Background: the rear end of a servo motor holds its resolver, which has to stay dry and yet be reached for service. This part closes that end; 1,500 are needed a year.

Requirements, measured rearward from the housing's end face:

- The housing offers a bore of 116, 7 deep, and eight M3 threads, 9 deep, at (±40, ±64.5) and (±64.5, ±23).
- The resolver's stator, 48 across, stands out 7. Its cable, 4 thick, leaves its side, stands out 6 and turns back into the housing within 45 of the axis. The shaft's end, 18 across, turns at up to 5,000 rpm and stands out 9.
- The housing's outline is a cross with flats 69 from the axis, 70 on top. Screws at (±62, ±37.5) lie in open channels; keep 9 clear round each of their axes.
- No more than 40 may be added to the length.
- IP67, in welding dust and washing water.

Nothing loads this cover but knocks and water, so its shape follows the room inside and the seal. It is an A356 gravity die casting, poured dome down, with only the spigot and joint face turned and the holes drilled.

A 6 mm plate follows the housing's outline and leaves the four screw channels open, so the housing screws can be reached with the cover on. A round dome, 119 mm across, rises to 15 mm. Its floor is 3.5 mm thick, which puts the inside at 11.5 mm and leaves 2.5 mm to the turning shaft end.

The spigot is 6 mm long with 0.1 mm of play in the 116 mm bore, since it centres nothing that turns. An O-ring in its groove does the sealing. All eight screws lie outside that ring, so their holes need no seals. The outer walls have at least 1.5° of draft.

CAD program (build123d, mm):

```python
"""Rear cover."""

import math
from build123d import *

REAR_AT = 132.5
COVER_AT = 224
CLEAR = {3: 3.4, 4: 4.5, 5: 5.5, 6: 6.6}
SPIGOT_PLAY = 0.1
LEAD_IN = 0.5
GLAND_DEPTH = 1.6
GLAND_W = 2.7
GLAND_FROM = 1.5
DRAFT, LONG_DRAFT = math.tan(math.radians(1.5)), math.tan(math.radians(0.6))
CAST_R = 2
BODY, FLAT, RELIEF_R = 140, 92, 12
EDGE_R = 1.5
TIE_X = 62
TIE_Y = 37.5
TIE_SPOTS = [(i * TIE_X, j * TIE_Y) for i in (-1, 1) for j in (-1, 1)]
REAR_L = COVER_AT - REAR_AT
BAND = 8
CHANNEL_R = 9
SPIGOT_L = 6
COVER_SEAT_D = 116
COVER_T, DOME_D, DOME_H, DOME_R = 6, 119, 15, 4.5
DOME_T = 3.5
COVER_ROOM_D = 107
COVER_SCREW = 3
COVER_SPOTS = [(i * x, j * y) for x, y in ((40, 64.5), (64.5, 23)) for i in (-1, 1) for j in (-1, 1)]
DOWN = (Align.CENTER, Align.CENTER, Align.MAX)


def polar(r, angle):
    return r * math.cos(math.radians(angle)), r * math.sin(math.radians(angle))


def turn(point, angle):
    """A point turned about the origin; its chamfer and radius go with it."""
    c, s = polar(1, angle)
    return (point[0] * c - point[1] * s, point[0] * s + point[1] * c, *point[2:])


def outline(points, plane=Plane.XY):
    """A sketch through corners (x, y), (x, y, chamfer) or (x, y, 0, radius)."""
    with BuildSketch(plane) as sketch:
        with BuildLine():
            Polyline(*[p[:2] for p in points], close=True)
        make_face()
        for x, y, *edge in points:
            if any(edge):
                corner = sketch.vertices().sort_by_distance((x, y, 0))[0]
                chamfer(corner, edge[0]) if edge[0] else fillet(corner, edge[1])
    return sketch.sketch


def half_section(points):
    return outline(points, Plane.XZ)


def room(wall):
    """The half section inside a wall that runs along the axis."""
    return half_section([(0, wall[0][1]), *wall, (0, wall[-1][1])])


def on_face(z, spots, way=1):
    """Places on a face that looks along +z, or along -z."""
    return Locations(*[Location((x, y, z), (0 if way > 0 else 180, 0, 0)) for x, y in spots])


def drilled(d, depth):
    Cylinder(d / 2, depth, align=DOWN, mode=Mode.SUBTRACT)


def spigot(seat_d, root, length, play):
    """The outside of a spigot with its O-ring groove, from root to tip."""
    r, way = (seat_d - play) / 2, math.copysign(1, length)
    near, far, floor = root + way * GLAND_FROM, root + way * (GLAND_FROM + GLAND_W), seat_d / 2 - GLAND_DEPTH
    return [(r, root), (r, near), (floor, near), (floor, far), (r, far), (r, root + length, LEAD_IN)]


def body_corners(inset=0, top=None):
    """The cross-shaped section: four flats, and a rounded relief at each corner between them."""
    far, near = BODY / 2 - inset, FLAT / 2 - inset
    quarter = [(far, near, 0, EDGE_R), (near, near, 0, RELIEF_R + inset), (near, far, 0, EDGE_R)]
    corners = [turn(p, 90 * k) for k in range(4) for p in quarter]
    return [(x, top if top and y > FLAT / 2 + 1 else y, *edge) for x, y, *edge in corners]


def channel(x, y, z, inset):
    """The channel in which a housing screw lies, open to the side."""
    with BuildSketch(Plane.XY.offset(z)) as sketch:
        with Locations((x + math.copysign(CHANNEL_R, x), y + math.copysign(CHANNEL_R, y))):
            RectangleRounded(4 * CHANNEL_R + 2 * inset, 4 * CHANNEL_R + 2 * inset, CHANNEL_R + inset)
    return sketch.sketch


def round_crests(part):
    """Rounds the long edges at which a channel meets the body's flat and its relief."""
    mouths = [(i * x, j * y) for x, y in ((BODY / 2, TIE_Y - CHANNEL_R), (TIE_X - CHANNEL_R, FLAT / 2 + 1))
              for i in (-1, 1) for j in (-1, 1)]
    along = ShapeList(edge for edge in part.edges() if abs(edge.tangent_at(0.5).Z) > 0.99)
    fillet([min(along, key=lambda edge: math.dist(mouth, tuple(edge.center())[:2])) for mouth in mouths], EDGE_R)


def cover_plate(front=0):
    """The cover's plate follows the end of the rear housing."""
    end = REAR_L * LONG_DRAFT
    with BuildPart() as plate:
        loft([outline(body_corners(end + z * DRAFT, BODY / 2 - z * DRAFT), Plane.XY.offset(z)) for z in (front, COVER_T)], ruled=True)
        for x, y in TIE_SPOTS:
            loft([channel(x, y, z, (REAR_L - BAND) * LONG_DRAFT + z * DRAFT) for z in (front - 1, COVER_T + 1)], ruled=True,
                 mode=Mode.SUBTRACT)
        round_crests(plate)
    return plate.part


COVER_SPIGOT = spigot(COVER_SEAT_D, 0, -SPIGOT_L, SPIGOT_PLAY)
DOME = [(DOME_D / 2 + CAST_R, COVER_T - 1), (DOME_D / 2 + CAST_R, COVER_T), (DOME_D / 2, COVER_T, 0, EDGE_R),
        (DOME_D / 2 - 0.4, DOME_H, 0, DOME_R)]
COVER_ROOM = [(COVER_ROOM_D / 2, -SPIGOT_L), (COVER_ROOM_D / 2 - 0.6, DOME_H - DOME_T, 0, CAST_R)]

with BuildPart() as cover:
    add(cover_plate())
    revolve(room(DOME), Axis.Z)
    revolve(room(COVER_SPIGOT), Axis.Z)
    revolve(room(COVER_ROOM), Axis.Z, mode=Mode.SUBTRACT)
    with on_face(COVER_T, COVER_SPOTS):
        drilled(CLEAR[COVER_SCREW], COVER_T)

result = cover.part
```
